A mapping camera looks down through the belly of a drone that lands on that belly, on grass and gravel. This frame holds the window.

- Window: flat polycarbonate disc, 80 mm across and 3 mm thick, fitted from below.
- Clear view: at least 65 mm.
- Belly: 1.5 mm plastic with a round hole of 96.4 mm. A 1.5 mm wear plate outside it has the same hole.
- The belly is lowest on its centre line and rises about 3 mm by 46 mm to each side. Along that line it falls about 3.7 mm from the hole's rear edge to its front edge.
- A foam pad presses on the frame from above. Its underside is level there, about 7.8 mm above the belly's outside at the hole's middle.
- Nothing may stand proud of the wear plate or catch on the ground.
- Landings push the frame inward.
- 40 a year.

A flat window has to sit in a belly that curves, so the frame makes up the difference. Its faces follow the belly inside and out, which suits printing in PA12.

A 96 mm plug fills the hole and ends flush with the wear plate. Above it a 104 mm flange lies on the belly's inside. The frame is glued in from within, and the foam pad backs it against the push of a landing.

The window sits in an 80.3 mm recess under a lip 3 mm thick, so the ground presses it against the lip. Glue in the 0.15 mm gap round its rim keeps it from falling out. The lip leaves 72 mm clear. At the middle of the hole the pane lies about 3.5 mm above the wear plate's surface. At the pane's edge this is about 4.1 mm in front and 1 mm behind, and least, about 0.6 mm, behind on either side. Flat ground still doesn't reach it, but a stone can. A ramp of 27° leads up to it, so there is no upright edge to dig in.

The part in CadQuery (millimetres):

```python
"""Window bezel, in the aircraft's coordinates: x forward, y to the left, z up.
The hole's middle is at x = 245, y = 0, where the belly's outside lies at about z = -332.3."""

import math
import cadquery as cq

LEFT, RIGHT = 1, -1
TOP, BOTTOM = 1, -1
BOND = 0.15  # glue line
PLY = 3
HULL = (
    (-720, 8, -1, -12, -6, 0.7, 0.6),
    (-560, 38, 2, -78, -36, 0.86, 0.74),
    (-370, 73, 2, -166, -88, 0.93, 0.82),
    (-162, 101, -2, -250, -139, 0.95, 0.86),
    (0, 110, -7.5, -298, -159, 0.96, 0.88),
    (150, 113, -9, -324, -168, 0.96, 0.88),
    (280, 114, -9, -333, -171, 0.96, 0.88),
    (400, 112, -7, -322, -162, 0.96, 0.87),
    (525, 104, -8, -291, -146, 0.92, 0.82),
    (630, 91, -19, -256, -133, 0.84, 0.74),
    (730, 70, -41, -210, -120, 0.72, 0.64),
    (822, 40, -70, -150, -110, 0.56, 0.56),
)
SHELL, LEAN = 1.5, 0.022  # wall; draft at the crests
IN_HULL = SHELL + BOND
SKID_X = 245
SKID = 1.5
LENS_D = 80
PANE, PANE_Z, BEZEL, BEZEL_TOP, BEZEL_RAMP = 3, -330.5, (72, 96, 104), -324.5, 27  # the belly's window; its bezel's aperture, plug and flange
BAY_Z = -270
FLOOR_Z = BAY_Z - PLY


def steps(a, b, count):
    return [a + (b - a) * k / (count - 1) for k in range(count)]


HULL_LINES = [
    cq.Edge.makeSpline([cq.Vector(*row[k:k + 3]) for row in HULL], parameters=[row[0] for row in HULL])
    for k in (1, 4)
]


def hull_row(x):
    return [v for line in HULL_LINES for v in line.positionAt(x, mode="parameter").toTuple()]


def quarter(x, face, inset=0):
    """Control points (y, z) of the section at x, from its widest line to the crest."""
    row, ahead = hull_row(x), hull_row(x + 1)
    under = lambda k: inset * math.hypot(1, ahead[k] - row[k])
    k = 1 if face == TOP else 2
    half, mid, full, high = row[0], row[3], row[3 + k], row[k] - row[3]
    outside = (
        (half, mid),
        (half - LEAN * full * abs(high), mid + full * high),
        (full * half, mid + high - face * LEAN * full * half),
        (0, mid + high),
    )
    return [
        (y - a * under(0), z - face * b * under(k))
        for (y, z), (a, b) in zip(outside, ((1, 0), (1, 0.55), (0.55, 1), (0, 1)))
    ]


ROUND = ((LEFT, TOP, 1), (RIGHT, TOP, -1), (RIGHT, BOTTOM, 1), (LEFT, BOTTOM, -1))  # side, face, way


def hull_section(x, inset):
    return cq.Wire.assembleEdges([
        cq.Edge.makeBezier([cq.Vector(x, side * y, z) for y, z in quarter(x, face, inset)[::way]])
        for side, face, way in ROUND
    ])


def hull_stations(x0, x1):
    return steps(x0, x1, max(3, round((x1 - x0) / 45) + 1))


def hull_body(x0, x1, inset=0):
    return cq.Workplane(obj=cq.Solid.makeLoft([hull_section(x, inset) for x in hull_stations(x0, x1)]))


def make_bezel():
    """Holds the flat pane in the belly's hole, and lies flush with the wear plate (SKID). A ramp leads up to the pane all round, so that no edge digs in. The foam pad backs it"""
    (aperture, plug, flange), seat = BEZEL, LENS_D / 2 + BOND

    def within(d, inset):
        return (
            cq.Workplane("XY", origin=(SKID_X, 0, -345))
            .circle(d / 2)
            .extrude(BEZEL_TOP + 345)
            .intersect(hull_body(SKID_X - flange, SKID_X + flange, inset))
        )

    foot = PANE_Z - 20 * math.tan(math.radians(BEZEL_RAMP))
    opening = (
        cq.Workplane("YZ", origin=(SKID_X, 0, 0))
        .polyline([
            (0, foot),
            (seat + 20, foot),
            (seat, PANE_Z),
            (seat, PANE_Z + PANE),
            (aperture / 2, PANE_Z + PANE),
            (aperture / 2, FLOOR_Z),
            (0, FLOOR_Z),
        ])
        .close()
        .revolve(360, (0, 0, 0), (0, 1, 0))
    )
    return within(plug, -SKID - BOND).union(within(flange, IN_HULL)).cut(opening)


result = make_bezel()
```
